Crews open the tail of an underwater camera housing for service, so its closure must seal twice against 7.5 bar, come off without gripping tools and carry a desiccant cartridge, 25 mm across and 70 mm long, in a loop clamp whose M5 screw sits 20.5 mm from the cartridge's axis. Counted forward from the rear end of the PVC tube, which is 168.3 mm outside, the bore has a 0.8 mm chamfer at its mouth, is 151 mm for 15 mm, narrows over 3.7 mm to 149 mm and is free to 40 mm, near its axis to 50 mm; six countersunk holes for M4 screws lie at 7.5 mm, 60° apart. The shop draws a test vacuum through the closure and then shuts that port with an M6 pan head screw on an 11 mm bonded seal. Sixty are made a year.

Water pushes the closure in with 0.75 × π/4 × 149² = 13 kN. A 6 mm rim takes that on the tube's end, so the six radial M4 screws only keep the cap in place. An undercut of 2 mm radius relieves the rim's root, its most stressed corner.

It is turned from PVC rod. The 34 mm spigot puts two grooves for 3.5 mm O-rings ahead of the screw holes; they leave the cord 2.95 mm, a squeeze of 16 per cent. A recess 120 mm wide and 15 mm deep makes room for the desiccant and leaves a disc 25 mm thick. As a plain plate supported at 80 mm radius, it sees 1.27 × 0.75 × (80/25)² = 10 MPa.

Three M5 threads in the rim take jack screws that push on the tube's end. The M6 test port lies in a 7 mm deep well, which shelters its screw.

CAD program (OpenSCAD, mm):

```openscad
// Rear cap.
//
// z = 0 is the front end of the spigot and z runs aft, so the tube's rear end lies at z = 34.
// HULL_REAR and CAP_SCREW_Y count aft from a plane 472 mm ahead of the tube's rear end.

$fn = 96;
eps = 0.01;

HULL_D = 168.3;
HULL_R = HULL_D / 2;
HULL_REAR = 472;
LEAD = 0.8;  // lead-in on bores and spigots
FIT = 0.1;  // play of cemented and sealed spigots, on the diameter
GROOVE_W = 4.4;
CAP_RIM = 6;
CAP_SPIGOT = 34;
CAP_STEP = 15;
CAP_EDGE = 3;
// the thinnest and most oval pipe, 148 inside, still cleans up; the seals pass the screw holes in the wider step
CAP_SEAL_BORE = 149;
CAP_STEP_BORE = 151;
CAP_GROOVES = [5, 12];
CAP_GROOVE_DEPTH = 2.95;
CAP_RECESS_D = 120;
CAP_RECESS = 15;
// radius and depth of the undercut at the root of the rim, which carries the water's whole thrust; it clears the tube's chamfer
CAP_RELIEF_R = 2;
CAP_RELIEF = 1.2;
CAP_SCREWS = 6;
CAP_SCREW_Y = 464.5;
CAP_THREAD = 13;
// M5 x 25 screws in these bear on the tube's end and lift the cap off its seals
JACK_HOLES = 3;
JACK_R = 79;
JACK_FIRST = 30;
JACK_D = 5;
TEST_PORT_R = 35;
TEST_PORT_D = 6;
TEST_WELL_D = 14;
TEST_WELL = 7;
CAP_FRONT = HULL_REAR - CAP_SPIGOT;
DRYER_CLIP = 20.5;
DRYER_THREAD = 11;
PITCH = [[2.5, 0.45], [3, 0.5], [4, 0.7], [5, 0.8], [6, 1]];
OVERDRILL = 2.5;  // tap drills go this much deeper than the thread

CAP_L = CAP_SPIGOT + CAP_RIM;

seal = (CAP_SEAL_BORE - FIT) / 2;
step = (CAP_STEP_BORE - FIT) / 2;
relief = step - CAP_RELIEF + CAP_RELIEF_R;
neck = CAP_SPIGOT - CAP_RELIEF_R;

function spaced(count, first = 0) = [for (k = [0 : count - 1]) first + 360 * k / count];

// A place on a round piece, with its z pointing outward.
module radial(angle, radius, z) {
    rotate([0, 0, angle]) translate([radius, 0, z]) rotate([0, 90, 0]) children();
}

// Runs down from the origin.
module tapped_hole(d, depth) {
    translate([0, 0, -depth])
        cylinder(d = d, h = depth + eps);
    translate([0, 0, -depth - OVERDRILL])
        cylinder(d = d - lookup(d, PITCH), h = depth + OVERDRILL + eps);
}

module profile() {
    difference() {
        polygon(concat(
            [
                [0, CAP_RECESS],
                [CAP_RECESS_D / 2, CAP_RECESS],
                [CAP_RECESS_D / 2, 0],
                [seal - LEAD, 0],
                [seal, LEAD],
                [seal, CAP_SPIGOT - CAP_STEP],
                [step, CAP_SPIGOT - CAP_STEP + 2],
                [step, neck],
                [relief, CAP_SPIGOT],
                [HULL_R, CAP_SPIGOT]
            ],
            [for (a = [0 : 7.5 : 90])
                [HULL_R - CAP_EDGE + CAP_EDGE * cos(a), CAP_L - CAP_EDGE + CAP_EDGE * sin(a)]],
            [[0, CAP_L]]
        ));
        translate([relief, neck])
            circle(r = CAP_RELIEF_R, $fn = 48);
        for (z = CAP_GROOVES)
            translate([CAP_SEAL_BORE / 2, z])
                square([2 * CAP_GROOVE_DEPTH, GROOVE_W], center = true);
    }
}

difference() {
    rotate_extrude($fn = 192) profile();

    for (a = spaced(CAP_SCREWS))
        radial(a, step, CAP_SCREW_Y - CAP_FRONT)
            tapped_hole(4, CAP_THREAD, $fn = 48);

    // dryer clip, tapped from the floor of the recess
    translate([-DRYER_CLIP, 0, CAP_RECESS])
        rotate([180, 0, 0])
            tapped_hole(5, DRYER_THREAD, $fn = 48);

    for (a = spaced(JACK_HOLES, JACK_FIRST))
        rotate([0, 0, a])
            translate([JACK_R, 0, CAP_SPIGOT - eps])
                cylinder(d = JACK_D, h = CAP_RIM + 2 * eps);

    // vacuum test port, M6; it also lets the air pass while the cap goes in or out
    translate([TEST_PORT_R, 0, 0]) {
        translate([0, 0, CAP_RECESS - eps])
            cylinder(d = TEST_PORT_D, h = CAP_L - CAP_RECESS + 2 * eps);
        translate([0, 0, CAP_L - TEST_WELL])
            cylinder(d = TEST_WELL_D, h = TEST_WELL + eps);
    }
}
```
